Please design the fitting that joins two soft tubes end to end, on one axis, in a disposable laboratory line. One is 4.0 mm bore and 6.4 mm outside, the other 2.4 mm bore and 4.0 mm outside, both PVC of 70 Shore A.

Each tube is pushed on dry with at most 40 N and must then hold 25 N without a clamp. The body sees 5 N sideways at either end, and 6 bar inside when harder tubes of the same sizes are tied on. Water at 0.3 l/min may lose 0.05 bar.

Bubbles must be visible. It meets 70% ethanol, dilute bleach and one unpressurised steam cycle at 121 °C. Wet gloves hold it, or V-jaws 3 mm wide that must not rely on friction against the push. Room is 30 mm long by 12 mm across. We need 500,000 a year at about 5 cents each.

Grip without a clamp comes from stretching the tubes by about a third, so the crests are 5.28 and 3.28 mm. Each has a square back edge that bites when the tube is pulled.

Injection-moulded PMP is clear, stands the fluids and steam, and flows into thin walls. One crest per end lets an unsplit mould sleeve slide off the tip, leaving no seam across the seal.

Flow sets the small bore at 1.93 mm mean, which leaves 0.3 mm of wall at the start of that nose. The other bore is 3.1 mm mean. They meet in a short cone inside the small-end flange, where the wall is thick, and each core pin stays short and stiff.

Two 9.2 mm flanges stop the tubes. Between their shoulders a 3.7 mm waist traps the jaws, so a shoulder takes the push. Ten flutes per flange, 0.18 mm deep, give gloves a hold and still release from a two-part mould.

The model, in build123d:

```python
"""Reducer."""

from math import cos, radians, sin, tan
from typing import NamedTuple
from build123d import *

class Barb(NamedTuple):
    way: int  # the end of the X axis that it points to
    length: float  # flange to tip
    head: float  # tip to the back face of the crest
    land: float  # width of the crest
    nose: float  # length of the rounded lead-in
    root_d: float
    neck_d: float
    crest_d: float
    nose_d: float
    tip_d: float
    bore_d: float  # halfway along its core pin
    root_r: float
    edge_r: float  # at the tip and behind the crest


LARGE = Barb(way=1, length=10.15, head=3.9, land=0.25, nose=0.7, root_d=5.4, neck_d=4.3,
             crest_d=5.28, nose_d=4.15, tip_d=3.9, bore_d=3.1, root_r=0.5, edge_r=0.15)
SMALL = Barb(way=-1, length=6.3, head=2.45, land=0.15, nose=0.45, root_d=3.3, neck_d=2.7,
             crest_d=3.28, nose_d=2.6, tip_d=2.4, bore_d=1.93, root_r=0.3, edge_r=0.1)
RAMP_ANGLE = 3  # where the hollow ramp leaves the nose
GRIP_L = 7.7  # over both flanges
FLANGE_D, FLANGE_T = 9.2, 1.8
BARREL_D = 5.65
SHOULDER_D, SHOULDER_T, SHOULDER_R = 6.7, 0.2, 0.15
FLUTES, FLUTE_R, FLUTE_DEPTH = 10, 2.8, 0.18  # shallow enough to leave the mould
STEP_L = 0.35  # cone between the two bores
FACE_DRAFT = 1  # on the flanges' faces
CREST_DRAFT = 0.5  # on the crests' lands
CORE_DRAFT = 0.5  # in the bores
FACE_X = GRIP_L / 2
WAIST_X = FACE_X - FLANGE_T
STEP_X = -WAIST_X - STEP_L  # the narrow bore begins here


def tip_x(barb):
    return barb.way * (FACE_X + barb.length)


def heading(degrees):
    return cos(radians(degrees)), sin(radians(degrees))


def barb_profile(barb):
    """Half section of a stem and its barb, from the flange's face along +X."""
    back = barb.length - barb.head
    root, neck, edge = (0, barb.root_d / 2), (back, barb.neck_d / 2), (back, barb.crest_d / 2)
    crest = (back + barb.land, barb.crest_d / 2 - barb.land * tan(radians(CREST_DRAFT)))
    nose, tip = (barb.length - barb.nose, barb.nose_d / 2), (barb.length, barb.tip_d / 2)
    with BuildSketch(mode=Mode.PRIVATE) as profile:
        with BuildLine():
            TangentArc(neck, root, tangent=heading(180))
            Polyline(neck, edge, crest)
            TangentArc(nose, crest, tangent=heading(180 - RAMP_ANGLE))
            TangentArc(nose, tip, tangent=heading(-RAMP_ANGLE))
            Polyline(tip, (barb.length, 0), (-FLANGE_T / 2, 0), (-FLANGE_T / 2, barb.root_d / 2), root)
        make_face()
        fillet([profile.vertices().sort_by_distance(corner)[0] for corner in (neck, tip)], barb.edge_r)
    return profile.sketch


def bore_points(barb, inner_x):
    """Mouth and inner end of a drafted bore, as (x, radius)."""
    flare = abs(tip_x(barb) - inner_x) / 2 * tan(radians(CORE_DRAFT))
    return (tip_x(barb), barb.bore_d / 2 + flare), (inner_x, barb.bore_d / 2 - flare)


lean = (FLANGE_D - SHOULDER_D) / 2 * tan(radians(FACE_DRAFT))
with BuildPart() as reducer:
    # Barrel, with a shoulder and a flange at each end
    with BuildSketch() as grip:
        shoulder, foot = (WAIST_X - SHOULDER_T, SHOULDER_D / 2), (WAIST_X - SHOULDER_T, BARREL_D / 2)
        Polygon((0, 0), (FACE_X, 0), (FACE_X, SHOULDER_D / 2), (FACE_X - lean, FLANGE_D / 2),
                (WAIST_X + lean, FLANGE_D / 2), (WAIST_X, SHOULDER_D / 2), shoulder, foot,
                (0, BARREL_D / 2), align=None)
        fillet([grip.vertices().sort_by_distance(corner)[0] for corner in (shoulder, foot)], SHOULDER_R)
        mirror(about=Plane.YZ)
    revolve(axis=Axis.X)

    # Finger flutes round both flanges
    with BuildSketch(Plane.YZ):
        with PolarLocations(FLANGE_D / 2 - FLUTE_DEPTH + FLUTE_R, FLUTES):
            Circle(FLUTE_R)
    extrude(amount=FACE_X, both=True, mode=Mode.SUBTRACT)

    # Stems and barbs, blended into the flanges
    for barb in (LARGE, SMALL):
        root = (barb.way * FACE_X, 0, 0)
        with BuildSketch(Plane(root, x_dir=(barb.way, 0, 0), z_dir=(0, 0, barb.way))):
            add(barb_profile(barb))
        revolve(axis=Axis.X)
        circles = reducer.edges().filter_by(GeomType.CIRCLE).filter_by(lambda edge: edge.is_closed)
        fillet(min(circles, key=lambda circle: circle.distance_to(root)), barb.root_r)

    # Through bore, narrowing inside the small end's flange
    with BuildSketch():
        Polygon((tip_x(SMALL), 0), (tip_x(LARGE), 0), *bore_points(LARGE, -WAIST_X),
                *reversed(bore_points(SMALL, STEP_X)), align=None)
    revolve(axis=Axis.X, mode=Mode.SUBTRACT)

result = reducer.part
```
